Toy robot forearm, split lengthwise: you have the outer half. It should fit either arm, so 400,000 a year.

Datum: shoulder pivot, x along the arm, the joint plane at z 0. The arm turns by hand about a spigot on the x axis and must hold its pose. The spigot has a 6 mm flange from x 5.7 to 5.95, a 45 degree cone down to 3.9 mm at 7.0, and from 7.15 a cone up to a 5.5 mm head, ending at 8.2.

The inner half stands 0.3 off the plane near the spigot. At x 10.4 it has a hole for a 1.7 x 5 tapping screw, head seat 2.4 from the plane, and a 3.55 mm socket reaching 1.3 deep. At x 21.4 there is a 1.7 mm hole, 1.6 deep. It ends in an open claw centred at x 26.6: 13.8 outside, 6.4 bore, 4.8 mouth. The outlines must match.

Loads at the claw: 20 N down or 15 N sideways.

The grip on the spigot decides the root. I cut half of the spigot's shape into the joint face, with the cones a true fit and 0.1 mm of play round flange and head. The screw then draws both halves onto the cones, and their friction holds the pose. The normals of the two cones cross the axis 5.9 mm apart, so this short seat resists tilting like two spaced bearings: 20 N at the claw, 390 N mm at the waist, becomes about 77 N at the head's cone and 57 N at the flange's.

The screw reaches only 2.6 mm past the joint plane. A boss, 3.4 mm across and 1 high, enters the inner half's socket and brings the thread to 3.6 mm. A 1.6 mm peg near the claw lines the halves up.

The root is 4 mm thick and the claw 2.9, with rounded edges. A pocket in the joint face thins the middle. It is an ABS moulding parted on the joint face, symmetrical about its length, so it serves both arms.

CAD program (build123d, mm):

```python
"""Forearm outer."""

import math
from itertools import accumulate
from build123d import *

UP = (0, 0, 1)
DOWN = (0, 0, -1)
CUT = Mode.SUBTRACT
DRAFT = 0.7
GAP = 0.1
LEAD_IN = 0.3
SMALL_SCREW = (1.7, 5, 3.2, 1.41)
PILOT_D = 1.6
SMALL_PILOT_D = 1.35
ARM_ROOT = 5.7
SPIGOT_D, SPIGOT_FLANGE, SPIGOT_HEAD, SPIGOT_LAND, SPIGOT_WAIST = 3.9, 6, 5.5, 0.25, 0.15
ARM_BOSS = (3.4, 1)
CLAW_AT, CLAW_R, CLAW_BORE, CLAW_MOUTH, CLAW_T = 26.6, 6.9, 6.4, 4.8, 2.9
ARM_T, ARM_SCREW_AT, ARM_PEG_AT, ARM_SEAT = 4, 10.4, 21.4, 2.4
ARM_CORE = [(ARM_ROOT, 4), (9.6, 7.5), (22, 3.9)]
ARM_PLATE = [(ARM_ROOT, 3.9), (7.8, 5.6), (20.2, 2)]
ARM_BADGE = [(8.2, -2.7), (13, 0), (8.2, 2.7)]
ARM_POCKET, SMALL_PEG_D = [(13, 4.4), (19.4, 2.6)], 1.6


def tan(angle):
    return math.tan(math.radians(angle))


def rod(start, way, length, d, draft=0):
    """A round post or hole that narrows by its draft along the way."""
    plane = Plane(start, z_dir=way)
    return Solid.make_cone(d / 2, d / 2 - length * tan(draft), length, plane) if draft else Solid.make_cylinder(d / 2, length, plane)


def pilot(start, way, length, d=PILOT_D, draft=DRAFT, lead=LEAD_IN):
    """The hole for a tapping screw or a pin, with its lead-in."""
    return rod(start, way, length, d, draft).fuse(rod(start, way, 1.5 * lead, d + 2 * lead, 45))


def ring_of(points, z=0):
    return Wire.make_polygon([(*p, z) for p in points])


def above_and_below(half):
    return half + [(x, -y) for x, y in reversed(half)]


def spigot(play=0):
    """Flange, cone, waist, cone and head. The play is round the flange and the head; the cones have none."""
    flange, waist, head = SPIGOT_FLANGE / 2, SPIGOT_D / 2, SPIGOT_HEAD / 2
    stations = list(accumulate((SPIGOT_LAND, flange - waist, SPIGOT_WAIST, head - waist, SPIGOT_LAND), initial=ARM_ROOT))
    shifts, radii = (0, -play, 0, 0, play, play), (flange + play, flange + play, waist, waist, head + play, head + play)
    side = [(x + shift, r) for x, shift, r in zip(stations, shifts, radii)]
    return Solid.revolve(Face(ring_of([(ARM_ROOT, 0), *side, (side[-1][0], 0)])), 360, Axis.X)


def forearm_half():
    """What both halves share: along +x from the shoulder's pivot, on the joint face z = 0."""
    with BuildPart() as half:
        with BuildSketch():
            with Locations((CLAW_AT, 0)):
                Circle(CLAW_R)
                Circle(CLAW_BORE / 2, mode=CUT)
                Rectangle(CLAW_R + 1, CLAW_MOUTH, align=(Align.MIN, Align.CENTER), mode=CUT)
            fillet(vertices().filter_by(lambda v: v.X > CLAW_AT + 4), 1)
        extrude(amount=CLAW_T)
        fillet(half.edges().group_by(Axis.Z)[-1], 0.8)
        core = [(ARM_CORE, 0), (ARM_CORE, CLAW_T - 1.1), ([(x, y - 0.9) for x, y in ARM_CORE], CLAW_T - 0.2)]
        add(Solid.make_loft([ring_of(above_and_below(points), z) for points, z in core], ruled=True))
        plate = [(ARM_PLATE, 0), ([(x, y - 0.05) for x, y in ARM_PLATE], ARM_T - 0.4), ([(x + lean, y - 0.45) for (x, y), lean in zip(ARM_PLATE, (0.4, 0.1, -0.4))], ARM_T)]
        add(Solid.make_loft([ring_of(above_and_below(points), z) for points, z in plate], ruled=True))
        add(spigot(GAP), mode=CUT)
        with BuildSketch():
            Polygon(*above_and_below(ARM_POCKET)[::-1], align=None)
        extrude(amount=2, taper=15, mode=CUT)
    return half.part


with BuildPart() as half:
    add(forearm_half())
    with BuildSketch(Plane.XY.offset(ARM_T)):
        Polygon(*ARM_BADGE, align=None)
    extrude(amount=0.5, taper=35)
    add([rod((ARM_SCREW_AT, 0, 0), DOWN, ARM_BOSS[1], ARM_BOSS[0]), rod((ARM_PEG_AT, 0, 0), DOWN, 1.4, SMALL_PEG_D, 3)])
    add(pilot((ARM_SCREW_AT, 0, -ARM_BOSS[1]), UP, ARM_BOSS[1] + SMALL_SCREW[1] - ARM_SEAT + 0.6, SMALL_PILOT_D), mode=CUT)

result = half.part
```
